Inside a laser chiller, air must pass through two finned heat sinks and not round them; this part encloses them and carries the two fans that pull the air. Taking x from the duct's centre, y along the airflow from the case's centre plane and z from the bench, the fins fill x ±62.5 and y −69 to 21, between a 126.7 mm wide shelf at z 32, whose sides run down to the floor, and a roof plate at z 285. Inlet flaps 130 mm apart end at y −63, the outlet panel's inner face is at y 93.5, the fans are 120 mm square and 38 thick with holes on a 105 mm square, a 14.5 mm hose in a foam sleeve 24.5 mm across leaves below the shelf at z 20 towards the outlet side, and a power supply in the bay beside the duct needs some moving air. The wall away from the supply also holds two neighbours on its outside: the roof plate's flange, by an M3 screw at y 36, z 276, and a splash shield, by two M4 studs at y −21.5, z 82 and 110. Yearly need: 2,000.

One U-shaped fold does all of it: two duct walls and the fan wall, in 1.5 mm 5052 aluminium, cut, bent and powder coated. The walls stand 127 mm apart inside, 1 mm clear of the fins on each side, so little air slips past. They start at y −62, just behind the inlet flaps.

The fan wall's inner face is at y 50. That leaves 29 mm behind the fins for the air to spread to the two 116 mm bores, and the fans end 4 mm short of the outlet panel, room for a gasket. Pressed-in M4 nuts take the fan screws.

Four windows of 20 × 50 mm open one wall between fins and fans. Suction is there, so air is drawn across the supply. Below z 30.5 the fan wall and the ends of the side walls are cut away for the hose. Its foam sleeve reaches z 32.25, so the fan wall's edge presses 1.75 mm into the 5 mm foam and stays 3.25 mm off the hose itself. The remaining legs lap the shelf's sides and are screwed to them.

CAD program (CadQuery, mm):

```python
"""Baffle. Duct walls and fan wall

x runs from the case's front, with the duct's centre at x = 100; y and z are as in the brief.
"""

import cadquery as cq

T, BEND_R = 1.5, 1.5
BEND = T + BEND_R
M3_CLEAR = 3.4
M3_CLINCH = 4.2
M4_CLINCH = 5.4
CORE_X = 100
CORE_Z = 158.5
OPENING_W = 130
DUCT_Y = -63
GRILLE_W = 127
BASE_H = 253
SHELF_Z, DECK_Z = CORE_Z - BASE_H / 2, CORE_Z + BASE_H / 2
DUCT_FRONT, DUCT_REAR = CORE_X - GRILLE_W / 2, CORE_X + GRILLE_W / 2
FAN_HOLES = 105
FAN_BORE = 116
FAN_Y = 51.5
FAN_Z = (CORE_Z - 60.5, CORE_Z + 60.5)
VENT_PITCH = 60
SHIELD_Y = -33.5
SHIELD_Z = (72, 124)

# places on the side walls, as (y, z)
BAFFLE_TO_SHELF = [(y, 20) for y in (-45, 8)]
DECK_TO_BAFFLE = [(36, DECK_Z - 9)]
SHIELD_SEATS = [(SHIELD_Y + 12, z) for z in (SHIELD_Z[0] + 10, SHIELD_Z[1] - 14)]
# places on the fan wall, as (x, z)
FANS = [(CORE_X, z) for z in FAN_Z]
FAN_SEATS = [(x + i * FAN_HOLES / 2, z + j * FAN_HOLES / 2) for x, z in FANS for i in (-1, 1) for j in (-1, 1)]


def block(x0, x1, y0, y1, z0, z1, radius):
    """An upright block with its two corners at y1 rounded."""
    return (
        cq.Workplane("XY", origin=(x0, y0, z0))
        .box(x1 - x0, y1 - y0, z1 - z0, centered=False)
        .edges("|Z and >Y")
        .fillet(radius)
    )


front, rear = DUCT_FRONT - T, DUCT_REAR + T
bottom, top = 14, DECK_Z - BEND_R

walls = block(front, rear, DUCT_Y + 1, FAN_Y, bottom, top, BEND).cut(
    block(DUCT_FRONT, DUCT_REAR, DUCT_Y + 1, FAN_Y - T, bottom, top, BEND_R)
)

# the lower hose passes here
hose_opening = cq.Workplane("XY", origin=(CORE_X, FAN_Y, SHELF_Z - T - 20)).box(
    OPENING_W, 70, 20, centered=(True, True, False)
)

fan_wall = cq.Workplane("XZ", origin=(0, FAN_Y, 0))
fan_bores = fan_wall.pushPoints(FANS).circle(FAN_BORE / 2).extrude(2 * T)
fan_nuts = fan_wall.pushPoints(FAN_SEATS).circle(M4_CLINCH / 2).extrude(2 * T)

# the fans draw air across the supply
vents = (
    cq.Workplane("YZ", origin=(front, FAN_Y - 18, CORE_Z))
    .rarray(1, VENT_PITCH, 1, 4)
    .rect(20, 50)
    .extrude(T)
)

shelf_holes = (
    cq.Workplane("YZ", origin=(front, 0, 0))
    .pushPoints(BAFFLE_TO_SHELF)
    .circle(M3_CLEAR / 2)
    .extrude(rear - front)
)

rear_wall = cq.Workplane("YZ", origin=(DUCT_REAR, 0, 0))
shield_holes = rear_wall.pushPoints(SHIELD_SEATS).circle(4 / 2).extrude(T)
deck_nuts = rear_wall.pushPoints(DECK_TO_BAFFLE).circle(M3_CLINCH / 2).extrude(T)

result = (
    walls.cut(hose_opening)
    .cut(fan_bores)
    .cut(vents)
    .cut(shelf_holes)
    .cut(shield_holes)
    .cut(deck_nuts)
    .cut(fan_nuts)
)
```
